The rear end of an outdoor laser head must be closed to IP66 and give the user a key switch, a lead socket, a laptop socket and a breather. From the centre of the housing's milled end, the cap meets an outline 100 mm high, 82 mm wide at top and bottom before its 14 mm corner radii and 99 mm at mid-height, with a 3.5 mm wall and M4 threads 42.5 mm either side, for screws with an O-ring under the head. The switch has an M16 x 1 thread, the lead socket M16 x 1.5 with a 20 mm plug 58 mm long that arrives from below, and the laptop socket and breather M12 x 1.5; a sunshield overhangs this end by 66 mm, and the head tilts 60 degrees either way. We need 300 a year.

Four threaded ports, a seal face and a hollow box in one piece, at 300 a year, point to milling from a 6061 block in two set-ups on a five-axis machine. An 11 mm plate follows the housing's outline and seats on it metal to metal, with an O-ring groove centred 2 mm inside the edge, over the 3.5 mm wall. The two M4 screws pass inside this ring, so each must seal under its head with an O-ring of its own; plain screws would let water in.

Behind it stands a box 68 mm wide, 43 mm deep from the seat, so the switch in its back stays under the sunshield. The box is hollow from the inside to take the sockets' tails. Its back is 8 mm thick for the switch's thread.

The lower part is cut away as a bay 56 mm wide between two cheeks. Both sockets face down from its 6 mm roof, so rain cannot stand in them, the plug hangs the way its lead arrives, and the cheeks, 18 mm deep, guard the sockets from knocks. The plug hangs 40 mm below the cheeks and stays open to knocks. The breather goes in the box's side. A 10 mm eye passes through each cheek.

The model, in FreeCAD:

```python
"""Rear cap. z = 0 is its inner face, on the housing's end; z runs rearward from the centre of that end, and y is up; the box behind takes the key switch, the vent, and in its bay the sockets for the head's lead and the installer's computer."""

import math

import FreeCAD as App
import Part
from FreeCAD import Vector

CLEAR = {3: 3.4, 4: 4.5, 5: 5.5, 8: 9}
CAP_RING = (105, 1.5)
RING_GROOVES = {1.5: (2.2, 1.15), 2: (2.8, 1.55)}  # width and depth, by the cord
HOUSING_HALF, HOUSING_BULGE, HOUSING_R, BULGE_R = (41, 50), 52, 14, 100
PORT_X = 42.5
CAP_ROUND = 3
CAP_RING_INSET = 2
KEY_SWITCH = (16, 1)
SMALL_GLAND, LARGE_GLAND = (12, 1.5), (16, 1.5)
CAP_T = 11
CAP_BORE = (8, 4.5)
BOX_W, BOX_Y, BOX_L, BOX_R = 68, (-36, 44), 43, 8.5
BAY_W, BAY_Y, BAY_R, EYE_D, EYE = 56, -18, 4.5, 10, (-27, 31)  # the bay for the connectors lies between two cheeks, each with an eye
BOX_WALL, BOX_FLOOR, BOX_BACK, HEAD_PORT, VENT_PORT = 4, 6, 8, (12.5, 27), (15, 24)


def rounded(corners, z=0):
    """A face at height z through corners (x, y, radius)."""
    points, arcs, edges = [Vector(x, y, z) for x, y, _ in corners], [], []
    for k, point in enumerate(points):
        radius = corners[k][2]
        u = (points[k - 1] - point).normalize()
        v = (points[(k + 1) % len(points)] - point).normalize()
        half = u.getAngle(v) / 2
        reach = radius / math.tan(half)
        middle = point + (u + v).normalize() * (radius / math.sin(half) - radius)
        arcs.append((point + u * reach, middle, point + v * reach))
    for k, (start, middle, end) in enumerate(arcs):
        edges.append(Part.LineSegment(arcs[k - 1][2], start).toShape())
        edges.append(Part.Arc(start, middle, end).toShape())
    return Part.Face(Part.Wire(edges))


def mirrored(half):
    """The corners of an outline that is symmetric about y, from those of its right half."""
    return [*half, *((-x, y, r) for x, y, r in reversed(half))]


def drawn_in(corners, inset, least=2):
    """The corners of a convex clockwise outline whose sides have moved in by inset."""
    points, out = [Vector(x, y, 0) for x, y, _ in corners], []
    for k, point in enumerate(points):
        a, b = [(q - p).normalize().cross(Vector(0, 0, 1)) for p, q in ((points[k - 1], point), (point, points[(k + 1) % len(points)]))]
        moved = point + (a + b) * (inset / (1 + a.dot(b)))
        out.append((moved.x, moved.y, max(corners[k][2] - inset, least)))
    return out


def bore(plane, points, d, depth):
    """Blind holes that go down from a plane, to be subtracted."""
    return [Part.makeCylinder(d / 2, depth + 0.5, Vector(x, y, -depth)).transformed(plane.toMatrix()) for x, y in points]


def facing_x(x):
    """Looks along +x; its own x and y are the part's y and z."""
    return App.Placement(Vector(x, 0, 0), App.Rotation(Vector(0, 1, 0), Vector(0, 0, 1), Vector(1, 0, 0), "ZXY"))


PORTS = [(side * PORT_X, 0) for side in (-1, 1)]


def barrel(inset=0):
    """The outline of housing and cap."""
    x, y = HOUSING_HALF
    return rounded(drawn_in(mirrored([(x, y, HOUSING_R), (HOUSING_BULGE, 0, BULGE_R), (x, -y, HOUSING_R)]), inset))


def cap_groove():
    """The cap seats on the housing's milled end, with an O-ring in this groove."""
    width, depth = RING_GROOVES[CAP_RING[1]]
    outer, inner = [barrel(CAP_RING_INSET + side * width / 2).extrude(Vector(0, 0, depth)) for side in (-1, 1)]
    return outer.cut(inner)


BAY_ROOF = App.Placement(Vector(0, BAY_Y, 0), App.Rotation(Vector(1, 0, 0), 90))
BOX_SIDE = facing_x(BOX_W / 2)
LEAD_PORT, SERVICE_PORT = [(side * HEAD_PORT[0], HEAD_PORT[1]) for side in (-1, 1)]


def box_outline(wall=0, low=BOX_Y[0]):
    return rounded(mirrored([(BOX_W / 2 - wall, low, BOX_R - wall / 4), (BOX_W / 2 - wall, BOX_Y[1] - wall, BOX_R - wall / 4)]))


def bay_outline():
    return rounded(mirrored([(BAY_W / 2, y, BAY_R) for y in (BOX_Y[0] - 10, BAY_Y)]), CAP_T)


plate = App.Placement(Vector(0, 0, CAP_T), App.Rotation())
back = App.Placement(Vector(0, 0, BOX_L), App.Rotation())

cap = barrel().extrude(Vector(0, 0, CAP_T))
cap = cap.fuse(box_outline().extrude(Vector(0, 0, BOX_L))).removeSplitter()
cap = cap.makeFillet(CAP_ROUND, [e for e in cap.Edges if e.CenterOfMass.z > BOX_L - 0.01])
cap = cap.cut(bay_outline().extrude(Vector(0, 0, BOX_L - CAP_T)))
cap = cap.cut(box_outline(BOX_WALL, BAY_Y + BOX_FLOOR).extrude(Vector(0, 0, BOX_L - BOX_BACK)))

holes = bore(plate, PORTS, CLEAR[4], CAP_T) + bore(plate, PORTS, *CAP_BORE)
holes += bore(back, [(0, 0)], KEY_SWITCH[0], BOX_BACK)
holes += bore(BAY_ROOF, [LEAD_PORT], LARGE_GLAND[0], BOX_FLOOR + 0.5) + bore(BAY_ROOF, [SERVICE_PORT], SMALL_GLAND[0], BOX_FLOOR + 0.5)
holes += bore(BOX_SIDE, [VENT_PORT], SMALL_GLAND[0], BOX_WALL + 0.5) + bore(BOX_SIDE, [EYE], EYE_D, BOX_W)
for hole in holes:
    cap = cap.cut(hole)
cap = cap.cut(cap_groove())

result = cap.removeSplitter()
Part.show(result)
```
